Screwed in from inside the bowl of a compressed air filter, this piece clamps the drain housing to the bowl and is the fixed half of its water valve. Zero is the end of the housing's 16 mm spigot, level with the bowl's floor, which is flat to 26 mm diameter and has a 20.2 mm wide chamfer holding an O-ring; below zero the housing has a 90° countersink, 13.6 mm wide, and an M12 × 1 thread to −13.5 mm, tightened to 1 N·m. The moving half has a 2 mm stem, a soft 5.6 mm face that shuts at +4.6 and opens to +6.1 mm, where its 4 mm clip must be stopped at −12, and a spring of 7.1 mm bore whose 0.45 N must open it near 0.4 bar; at 10 bar the flow must lose most of its pressure here, ahead of an 11.5 mm² outlet. Yearly need: 30,000.

The spring decides the lip. To open near 0.04 MPa, 0.45 N needs about 11 mm², so the sealing lip is 3.8 mm across. It stands at +4.8 mm, which presses it 0.2 mm into the soft face, and is rounded to 0.3 mm so that it doesn't cut. The 3.2 mm orifice leaves 4.9 mm² round the stem, less than half the outlet, so most of the pressure is lost here.

Three ribs in the shank guide the stem, and their ends stop the clip at −12 mm. They reach in to the stem only from 2 mm below zero, leaving the orifice open.

The hexagonal flange, 22 mm across flats, covers the O-ring's chamfer, yet its corners stay on the flat floor. It also takes a socket through the bowl's mouth. A low 6.8 mm pilot centres the spring.

Acetal resists water and moulds the lip without a seam; two slides form the M12 thread.

CAD program (build123d, mm):

```python
"""Drain seat. The origin is under its flange. The poppet shuts on its lip; its ribs guide the stem and stop the clip."""

from math import radians, tan
from build123d import *

PLAY = 0.3  # between moulded pieces
DRAFT, SHUT_OFF = 0.6, 3  # degrees, mouldings: on walls, and where steel shuts on steel
SEAT_ROOT_R = 0.8
SEAT_D, SEAT_PITCH, SEAT_THREAD = 12, 1, 12  # M12 x 1, ISO 261, tightened on the spigot's end to 1 Nm
FLANGE_AF, FLANGE_T, SEAT_BORE = 22, 3.5, 6.5
ORIFICE_D, LIP_H, LIP_R = 3.2, 1.3, 0.3  # the orifice is the narrowest place, so the pressure falls before the housing's outlet
GUIDES, GUIDE_T, GUIDE_TOP = 3, 1.3, -2
STEM_D = 2
PILOT_D = 6.8


def lean(length, angle=DRAFT):
    return length * tan(radians(angle))


def half_section(*corners):
    """An outline to revolve about Z; a corner is (r, z) or (r, z, fillet radius)."""
    with BuildSketch(Plane.XZ) as outline:
        Polygon(*[corner[:2] for corner in corners], align=None)
        for r, z, radius in (corner for corner in corners if len(corner) == 3):
            fillet(outline.vertices().sort_by_distance((r, z, 0))[0], radius)
    return outline.sketch


bore_r, orifice_r, thread_r, end, lead = SEAT_BORE / 2, ORIFICE_D / 2, SEAT_D / 2, -SEAT_THREAD, SEAT_PITCH / 2
with BuildPart() as seat:
    with BuildSketch():
        RegularPolygon(FLANGE_AF / 2, 6, major_radius=False, rotation=30)
        Circle(thread_r, mode=Mode.SUBTRACT)
    extrude(amount=FLANGE_T, taper=DRAFT)
    revolve(half_section(
        (bore_r, end), (thread_r - lead, end), (thread_r, end + lead), (thread_r, 0, SEAT_ROOT_R), (thread_r + 1, 0),
        (thread_r + 1, FLANGE_T), (PILOT_D / 2, FLANGE_T), (PILOT_D / 2, FLANGE_T + LIP_H / 2),
        (orifice_r + 2 * LIP_R, FLANGE_T + LIP_H - LIP_R), (orifice_r, FLANGE_T + LIP_H - LIP_R), (orifice_r, FLANGE_T),
        (bore_r - lean(SEAT_THREAD), FLANGE_T / 2)))
    with Locations((0, 0, FLANGE_T + LIP_H - LIP_R)):
        Torus(orifice_r + LIP_R, LIP_R)
    with BuildSketch(Plane.XY.offset(FLANGE_T)), PolarLocations((STEM_D + PLAY) / 2 - lean(FLANGE_T - GUIDE_TOP), GUIDES, start_angle=180):
        Rectangle(bore_r, GUIDE_T, align=(Align.MIN, Align.CENTER))
    extrude(amount=end - FLANGE_T, taper=DRAFT)
    # the ribs stand back under the orifice
    with BuildSketch(Plane.XY.offset(FLANGE_T)):
        Circle(orifice_r)
    extrude(amount=GUIDE_TOP - FLANGE_T, taper=SHUT_OFF, mode=Mode.SUBTRACT)

result = seat.part
```
